A display box under a simulator's nose needs a removable lower end that carries its monitor, so that both come out together; four are made a year. The opening is 400 mm wide and 326 mm long over its walls and slopes at about 43°; along each 326 mm side lies a strip with M6 threads at the middle and 120 mm to each side, 188.5 mm from the centre line. The rest of the box is closed: painted 1.5 mm steel sheet, with 1.2 m² of free wall on its four long sides. The monitor weighs 9 kg, gives off 80 W, measures 230 x 300 mm at its base and has M6 threads on 150 x 220 mm, centred 28 mm toward the upper end. Count on half as much again for motion.

The end is both lid and shelf, so its stiffness between the two threaded strips matters. With motion the monitor weighs 132 N, half of it at each row of its screws, 78.5 mm in from the strips. That bends the plate with 5.2 N m. Through the slots 226 mm of width remain, and at 3 mm thickness the stress is only 15 MPa.

The 80 W has to get out. Five slots of 100 × 8 mm open 4,000 mm² directly under the monitor. They lie between its screws, where they take nothing from the bolted edges. But they are the box's only vents and sit at its foot, so warm air stays above them and they can't be counted on for the 80 W. The walls shed it: at 5.5 W/m²K, 1.2 m² of painted steel passes 80 W with the air inside about 12 °C warmer than the hall. A monitor rated for 40 °C is therefore good for a hall of up to 28 °C.

Six clearance holes fasten the lid and four hold the monitor, all for M6, so one key opens the box and frees the unit on the bench.

DC01 sheet is cheap and flat enough. It is laser-cut, deburred because technicians handle it, and painted as a loose part.

The model, in CadQuery:

```python
"""Chin end. It carries the monitor, which comes out with it."""

import math
import cadquery as cq

CLEAR = {3: 3.4, 4: 4.5, 5: 5.5, 6: 6.6, 8: 9, 10: 11, 12: 13.5, 16: 17.5, 20: 22, 24: 26}
EDGE_BREAK = 0.25  # large plates are deburred by hand round their rims, and in windows and slots whose cut is longer than 180; small plates are tumbled
CHIN_W = 400
CHIN_T = 1.5
CHIN_END_T = 3
CHIN_BOX = ((3450, 1670), (3810, 1040), (4050, 1260), (3805, 2000))


def grid(across, along):
    return [(i * across / 2, j * along / 2) for i in (-1, 1) for j in (-1, 1)]


def around(at, spots):
    return [(at[0] + x, at[1] + y) for x, y in spots]


CHIN_INSIDE = CHIN_W - 2 * CHIN_T
CHIN_END_L = math.dist(CHIN_BOX[1], CHIN_BOX[2])
CHIN_SPOTS = grid(150, 220)
CHIN_MONITOR_AT = (28, 0)
CHIN_CLEAT = (290, 20, 8)
CHIN_CLEAT_Y = (CHIN_INSIDE - CHIN_CLEAT[1]) / 2
CHIN_CLEAT_SPOTS = [(k * 120, 0) for k in (-1, 0, 1)]
CHIN_END_SPOTS = [(x, k * CHIN_CLEAT_Y) for k in (-1, 1) for x, _ in CHIN_CLEAT_SPOTS]

slots = (
    cq.Workplane("XY")
    .pushPoints([(CHIN_MONITOR_AT[0], 40 * k) for k in range(-2, 3)])
    .rect(100, 8)
    .extrude(CHIN_END_T)
    .edges("|Z")
    .fillet(3)
)

# The rim and the slots are deburred on both faces; the bolt holes stay sharp
result = (
    cq.Workplane("XY")
    .rect(CHIN_END_L, CHIN_W)
    .extrude(CHIN_END_T)
    .edges("|Z")
    .fillet(3)
    .cut(slots)
    .faces("<Z or >Z")
    .edges()
    .chamfer(EDGE_BREAK)
    .faces(">Z")
    .workplane(origin=(0, 0, CHIN_END_T))
    .pushPoints(CHIN_END_SPOTS + around(CHIN_MONITOR_AT, CHIN_SPOTS))
    .hole(CLEAR[6])
)
```
